A robot's wrist, 70 mm wide and sweeping a 77 mm radius behind its bending axis, must be held from both sides. From that axis and the middle plane, the forearm's flange lies 208 mm behind (spigot Ø83.9 × 3, twelve M5 on Ø102, dowel Ø4); a reducer (pilot Ø62, flange Ø78 × 6, eight M3 on Ø70) seats 44 mm to the near side, and a trunnion (pilot Ø37.7, centred by the wrist's bearing before it is screwed tight, flange Ø56 × 6, four M3 on Ø47) 44 mm to the far side. The wrist's motor lies across, 123 mm behind the axis: 40 mm square, 50 over its plugs, 94 long from 37 mm on the near side, on a 42 × 68 mm plate that slides 1 mm each way and has two M4 screws 56 mm apart on the reducer's seat plane. Cables enter through the flange and are held by two clips with M4 screws: one inside the near wall, 178 mm behind the axis and 14 mm below it, whose screw is reached from the far side, and one outside the far wall, 72 mm behind and 6 mm above. A Ø4 gauge pin goes through the far side into the wrist, 44 mm behind the axis and 24 mm below it, to set its zero. Covers close both sides, wrist torque peaks at 37 N m with a 3 kg payload, and 300 are made yearly.

Two cheeks and a hollow root in one piece keep the reducer and trunnion in line, so the fork is a cored sand casting in A356, with both bores machined in one setting.

The slot is 74 mm wide, 2 mm clear of the wrist on each side, and ends 93 mm behind the axis, 16 mm beyond the sweep. Each cheek is 13 mm thick. The seats are sunk 6 mm, so the flanges lie flush and 7 mm remains for the M3 threads.

The motor is longer than the hollow is wide. It enters through a 57 × 44 mm window in the near cheek and stands 7 mm out of a 57 × 64 mm window in the far one. A 46 × 70 mm pocket gives its plate room to slide.

The root opens to Ø72 for the cables and spreads to a Ø114 flange for the twelve screws. Five M3 threads on each side hold the covers.

CAD program (build123d, mm):

```python
"""Fork."""

import functools
from math import asin, cos, pi, radians, sin, tan
from typing import NamedTuple
from build123d import *

FOREARM = 438  # J3 to the wrist centre, along the forearm
DRAFT = tan(radians(1.1))
LEAD_IN = 0.5
THREAD = {2.5: 0.45, 3: 0.5, 4: 0.7, 5: 0.8, 6: 1, 8: 1.25, 10: 1.5, 14: 2}
TAP_DRILL = {2.5: 2.05, 3: 2.5, 4: 3.3, 5: 4.2, 6: 5, 8: 6.8, 10: 8.5, 14: 12}
CLEARANCE = {2.5: 2.9, 3: 3.4, 4: 4.5, 5: 5.5, 6: 6.6, 8: 9, 10: 11, 14: 15.5}
DRILL_POINT = tan(radians(20))
REAM_TIGHT = -0.02
REAM_LOOSE = 0.03
ZERO_HOLE = 4 + REAM_LOOSE  # an axis stands at zero when a gauge pin goes through its two zero holes


def on_x(x, way=1, y=0, z=0):
    return Plane((x, y, z), x_dir=(0, 1, 0), z_dir=(way, 0, 0))


def on_y(y, way=1, x=0, z=0):
    return Plane((x, y, z), x_dir=(1, 0, 0), z_dir=(0, way, 0))


def on_z(z, way=1, x=0, y=0):
    return Plane((x, y, z), x_dir=(1, 0, 0), z_dir=(0, 0, way))


def polar(r, angle):
    return r * cos(radians(angle)), r * sin(radians(angle))


def circle_of(count, d, start=0):
    return [polar(d / 2, start + 360 * k / count) for k in range(count)]


class Holes(NamedTuple):
    """A pattern of holes that start on a face, whose z points out of the metal."""

    face: Plane
    points: list
    d: float
    depth: float
    kind: str = "plain"  # or "tapped", "reamed"
    blind: bool = False
    sink: tuple = (0, 0)  # counterbore: diameter, depth
    on_to: float = 0  # where the drill goes on beyond the thread, as a passage
    point: float = DRILL_POINT

    @property
    def drill(self):
        return TAP_DRILL[self.d] if self.kind == "tapped" else self.d

    @property
    def drilled(self):
        """Depth of the drill's full diameter."""
        spare = {"plain": 0, "tapped": 2 * THREAD.get(self.d, 0), "reamed": 1}[self.kind]
        return max(self.depth + spare * self.blind, self.on_to)

    @property
    def from_behind(self):
        """The same through holes, as seen from the face where they come out."""
        behind = Plane(self.face.origin - self.face.z_dir * self.depth, self.face.x_dir, -self.face.z_dir)
        return self._replace(face=behind, points=[(x, -y) for x, y in self.points], sink=(0, 0))

    def spot_faced(self, d, height=3):
        """With a flat seat cut into the skin round each hole."""
        return self._replace(face=self.face.offset(height), depth=self.depth + height, sink=(d, height))

    @property
    def seats(self):
        """Where the screws' heads bear."""
        return [self.face.location * Pos(x, y, -self.sink[1]) for x, y in self.points]


class Bore(NamedTuple):
    """A stepped bore: (diameter, depth from the face) for each step. The steps in lead have a lead-in."""

    face: Plane
    steps: list
    lead: tuple = (0,)


def clear(face, points, size, depth, sink=(0, 0)):
    return Holes(face, points, CLEARANCE[size], depth, sink=sink)


def tapped(face, points, size, depth, blind=True):
    return Holes(face, points, size, depth, "tapped", blind)


def reamed(face, points, d, depth, blind=True):
    return Holes(face, points, d, depth, "reamed", blind)


class Clip(NamedTuple):
    """A P-clip. Its lower leg lies on z = 0, its bundle runs along y, and its screw stands on +x."""

    d: float
    width: float
    band: float
    liner: float
    screw: float
    reach: float  # from the bundle to the screw

    @property
    def centre(self):
        return self.band + self.liner + self.d / 2

    @property
    def legs(self):
        return 2 * self.band + 0.02


WRIST_CLIP = Clip(12, 10, 1.2, 0, 4, 14)
J6_CLIP = Clip(7, 10, 1.2, 0, 4, 12)


class Motor(NamedTuple):
    watts: int
    frame: float
    pilot: float
    circle: float
    screw: float
    shaft: float
    reach: float
    key: tuple  # width, height above the shaft
    flange: float
    lengths: tuple  # stator, brake, encoder
    grams: tuple  # stator, brake, encoder, rotor
    threaded: bool = False
    sealed: bool = False  # its shaft runs in grease, and has a lip seal

    @property
    def bolts(self):
        return circle_of(4, self.circle, 45)

    @property
    def holes(self):
        return clear(on_z(-self.flange, -1), self.bolts, self.screw, self.flange)

    def plug(self, encoder):
        """The middle of the power plug or of the encoder plug."""
        stator, brake, cap = self.lengths
        return Vector(PLUG_SIDE * (1 if encoder else -1), (self.frame + PLUG[1]) / 2, -stator - (brake + cap / 2 if encoder else brake / 2))


PLUG = (12, 10, 14)
PLUG_SIDE = 7
BELT_MOTOR = Motor(100, 40, 30, 46, 4, 8, 25, (0, 0), 6, (52, 26, 16), (360, 190, 50, 100), threaded=True)


class Reducer(NamedTuple):
    """A closed unit. Its flange seats on z = 0 and its output looks along +z."""

    ratio: int
    case: list  # (diameter, from, to) of body, flange and neck
    bolts: list
    screw: float
    output: tuple  # diameter, from, face
    output_bolts: list
    output_screw: float
    shaft: tuple  # input: diameter, from, to

    @property
    def body(self):
        return self.case[0][0]

    @property
    def back(self):
        return self.case[0][1]

    @property
    def holes(self):
        low, high = self.case[1][1:]
        return clear(on_z(high) if high > 0 else on_z(low, -1), self.bolts, self.screw, high - low)


J4_REDUCER = Reducer(50, [(74, -25.5, 0), (95, 0, 8), (74, 8, 16)], circle_of(12, 84), 3, (62, 2.3, 19), circle_of(8, 46), 4, (26, -31.5, 20))
J5_REDUCER = Reducer(80, [(60, -8, -6), (78, -6, 0), (62, 0, 14)], circle_of(8, 70, 22.5), 3, (46, 4, 17), circle_of(8, 27, 22.5), 3, (8, -18, 8))
J4_SEAT_X = -96
BELT_PITCH = 3
SHAFT_FLAT = 0.5
J5_BELT_TEETH = 106


class Pulley(NamedTuple):
    """Its teeth are centred on z = 0, and z points away from the motor. The two of a drive have their one flange on opposite sides."""

    teeth: int
    bore: float
    flange: int  # its side
    hub: tuple = ()  # diameter, from, to
    flats: float = SHAFT_FLAT

    @property
    def screw_faces(self):
        """Through the axis, square to each other, in the hub if there is one."""
        z = (self.hub[1] + self.hub[2]) / 2 if self.hub else 0
        return [Plane((0, 0, z), x_dir=(0, 0, 1), z_dir=(1, side, 0)) for side in (-1, 1)]


J5_INPUT_PULLEY, J5_MOTOR_PULLEY = Pulley(24, J5_REDUCER.shaft[0], -1), Pulley(24, BELT_MOTOR.shaft, 1, (15, -8.2, -3.5))
J5_TEETH = (J5_INPUT_PULLEY.teeth, J5_MOTOR_PULLEY.teeth)


def pitch_radius(teeth):
    return teeth * BELT_PITCH / (2 * pi)


def belt_centres(teeth, first, second):
    r1, r2, centres = pitch_radius(first), pitch_radius(second), teeth * BELT_PITCH / 2
    for _ in range(20):
        slant = asin((r1 - r2) / centres)
        centres = (teeth * BELT_PITCH - r1 * (pi + 2 * slant) - r2 * (pi - 2 * slant)) / (2 * cos(slant))
    return centres


J5_CENTRES = belt_centres(J5_BELT_TEETH, *J5_TEETH)
J4_OUTPUT_X = J4_SEAT_X - J4_REDUCER.output[2]
BLACK_TO = 34
NECK_PILOT = 84
NECK_SPIGOT_H = 3
NECK_L = 81
NECK_FRONT = (114, 12)
NECK_BOLTS, NECK_DOWEL = circle_of(12, 102), [polar(51, 105)]
HEAD_R, CHEEK_HALF, CHEEK_BLEND, FORK_HALF, SLOT_HALF, SLOT_END = 52, 44, 30, 50, 37, 93
FORK_REAR = FOREARM + J4_OUTPUT_X - BLACK_TO - NECK_L
FORK_FLANGE_X, FORK_CONE_X, FORK_WALL = FORK_REAR - 13, 118, 6
J5_SEAT_Y = 44
SIDE_BOLTS = [(-45.5, 0), (90, 38), (90, -38), (187, 38), (187, -38)]
NEAR_CHEEK, FAR_CHEEK = on_y(-FORK_HALF, -1), on_y(FORK_HALF)
CHEEK_SINK, CHEEK_T = FORK_HALF - J5_SEAT_Y, FORK_HALF - SLOT_HALF
TRUNNION_PILOT = 38
TRUNNION_BOLTS = circle_of(4, 47, 45)
J5_BORE = Bore(NEAR_CHEEK, [(80, CHEEK_SINK), (J5_REDUCER.case[2][0], CHEEK_T + 1)], (0, 1))
TRUNNION_SEAT = Bore(FAR_CHEEK, [(58, CHEEK_SINK), (TRUNNION_PILOT, CHEEK_T + 1)], (0, 1))
J5_TAPS = tapped(on_y(-J5_SEAT_Y, -1), J5_REDUCER.bolts, 3, CHEEK_T - CHEEK_SINK, blind=False)
TRUNNION_TAPS = tapped(on_y(J5_SEAT_Y), TRUNNION_BOLTS, 3, CHEEK_T - CHEEK_SINK, blind=False)
SIDE_TAPS = [tapped(face, SIDE_BOLTS, 3, 7) for face in (NEAR_CHEEK, FAR_CHEEK)]
FORK_BORE = Bore(on_x(FORK_REAR), [(NECK_PILOT, NECK_SPIGOT_H + 1)])
FORK_TAPS = tapped(on_x(FORK_REAR), NECK_BOLTS, 5, 9.3)
FORK_PIN = reamed(on_x(FORK_REAR), [(x, -y) for x, y in NECK_DOWEL], 4 + REAM_TIGHT, 6)
WINDOW_X, NEAR_WINDOW, FAR_WINDOW, PLATE_POCKET = 129, (57, 44, 4.5), (57, 64, 6.5), (46, 70, 4.5)
J5_PLATE_BOLTS = [(0, -28), (0, 28)]
J5_PLATE_TAPS = tapped(on_y(-J5_SEAT_Y, -1, J5_CENTRES), J5_PLATE_BOLTS, 4, CHEEK_T - CHEEK_SINK, blind=False)
J5_ZERO = [(44, 24)]  # under the far side cover
FORK_ZERO = reamed(FAR_CHEEK, J5_ZERO, ZERO_HOLE, CHEEK_T, blind=False)
FORK_CLIP, CHEEK_CLIP = (178, 0), (72, 18)  # x and z of the cables in the clips, inside the near cheek and outside the far one
FORK_CLIP_TAP = tapped(on_y(-SLOT_HALF), [(FORK_CLIP[0], WRIST_CLIP.reach - FORK_CLIP[1])], WRIST_CLIP.screw, CHEEK_T, blind=False)
FORK_KEY_HOLE = Holes(FAR_CHEEK, FORK_CLIP_TAP.points, 9, CHEEK_T)
CHEEK_CLIP_TAP = tapped(FAR_CHEEK, [(CHEEK_CLIP[0], J6_CLIP.reach - CHEEK_CLIP[1])], J6_CLIP.screw, 8)


def outline(points):
    """A face through the corners (x, y); a third number rounds that corner."""
    with BuildSketch() as sketch:
        Polygon(*[p[:2] for p in points], align=None)
        for x, y, radius in (p for p in points if len(p) == 3):
            fillet(sketch.vertices().sort_by_distance((x, y, 0))[0], radius)
    face = sketch.sketch.face()
    return face if face.normal_at().Z > 0 else -face


def oblong(width, height, corner, x=0, y=0):
    with BuildSketch() as sketch:
        with Locations((x, y)):
            RectangleRounded(width, height, corner)
    return sketch.sketch.face()


def spin(section, at=Plane.XY, mode=Mode.ADD):
    """Revolves the half section (radius, height) about the plane's normal."""
    revolve(at.location * Plane.XZ.location * outline(section), Axis(at.origin, at.z_dir), mode=mode)


def disc(d, low, high, at=Plane.XY, mode=Mode.ADD):
    spin([(0, low), (d / 2, low), (d / 2, high), (0, high)], at, mode)


def prism(face, at, amount, mode=Mode.ADD):
    """Extrudes the face along the plane's normal."""
    extrude(at.location * face, abs(amount), at.z_dir * (1 if amount > 0 else -1), mode=mode)


def drill(*patterns):
    for holes in patterns:
        r, core, (sink, sunk) = holes.d / 2, holes.drill / 2, holes.sink
        section = [(0, 0)] + ([(sink / 2, 0), (sink / 2, -sunk), (r, -sunk)] if sunk else [(r, 0)])
        if holes.blind:
            step = [(r, -holes.depth), (core, -holes.depth)] if holes.kind == "tapped" else []
            section += step + [(core, -holes.drilled), (0, -holes.drilled - core * holes.point)]
        else:
            section += [(r, -holes.depth), (0, -holes.depth)]
        tool = Solid.revolve(Plane.XZ.location * outline(section), 360, Axis.Z)
        add([holes.face.location * Pos(x, y) * tool for x, y in holes.points], mode=Mode.SUBTRACT)


def bore(*bores):
    for hole in bores:
        section, top = [(0, 0)], 0
        for k, (d, depth) in enumerate(hole.steps):
            section += [(d / 2 + LEAD_IN, -top), (d / 2, -top - LEAD_IN)] if k in hole.lead else [(d / 2, -top)]
            section.append((d / 2, -depth))
            top = depth
        spin(section + [(0, -top)], hole.face, Mode.SUBTRACT)


def cheek(r, half, end, blend=CHEEK_BLEND):
    """A round head on the wrist centre, blended into a straight shank."""
    with BuildSketch() as sketch:
        Circle(r)
        with Locations((end / 2, 0)):
            Rectangle(end, 2 * half)
        fillet([v for v in sketch.vertices() if 1 < v.X < r - 1], blend)
    return sketch.sketch.face()


@functools.cache
def fork_skin(stock=0):
    r, half, lean = NECK_FRONT[0] / 2, FORK_HALF + stock, DRAFT * (HEAD_R + 1)
    with BuildPart() as skin:
        prism(cheek(HEAD_R, CHEEK_HALF, FORK_FLANGE_X), on_y(half + 2, -1), 2 * half + 4)
        spin([(0, FORK_CONE_X), (CHEEK_HALF - 1, FORK_CONE_X), (r - 0.5, FORK_FLANGE_X), (0, FORK_FLANGE_X)], on_x(0))
        swell = lean * bool(stock)
        sides = [(half + swell, 0), (half, HEAD_R + 5), (-half, HEAD_R + 5), (-half - swell, 0), (-half, -HEAD_R - 5), (half, -HEAD_R - 5)]
        prism(outline(sides if stock else sides[1:3] + sides[4:]), on_x(-HEAD_R - 1), 300, Mode.INTERSECT)
        disc(2 * r, FORK_FLANGE_X, FORK_REAR, on_x(0))
        gap = [(Pos(0, 0, z) * oblong(200 + 2 * m, 2 * (SLOT_HALF + m), 8 + m, SLOT_END - 100)).outer_wire()
               for z, m in ((-HEAD_R - 1, lean), (0, 0), (HEAD_R + 1, lean))]
        add(Solid.make_loft(gap, ruled=True), mode=Mode.SUBTRACT)
    return skin.part


def fork_room():
    """Holds the J5 motor and the wrist's cables."""
    with BuildPart() as room:
        prism(oblong(2 * SLOT_HALF, 2 * (CHEEK_HALF - FORK_WALL), 5), on_x(SLOT_END + FORK_WALL + 1), FORK_FLANGE_X - SLOT_END - FORK_WALL - 4)
        disc(72, FORK_FLANGE_X - 5, FORK_REAR + 5, on_x(0))
    return room.part


with BuildPart() as fork:
    add(fork_skin())
    add(fork_room(), mode=Mode.SUBTRACT)
    bore(J5_BORE, TRUNNION_SEAT, FORK_BORE)
    prism(oblong(*NEAR_WINDOW, WINDOW_X), NEAR_CHEEK, -CHEEK_T - 1, Mode.SUBTRACT)
    prism(oblong(*PLATE_POCKET, J5_CENTRES), NEAR_CHEEK, -CHEEK_SINK, Mode.SUBTRACT)
    prism(oblong(*FAR_WINDOW, WINDOW_X), FAR_CHEEK, -CHEEK_T - 1, Mode.SUBTRACT)
    drill(J5_TAPS, TRUNNION_TAPS, J5_PLATE_TAPS, FORK_TAPS, FORK_PIN, *SIDE_TAPS, FORK_ZERO, FORK_CLIP_TAP, FORK_KEY_HOLE, CHEEK_CLIP_TAP)

result = fork.part
```
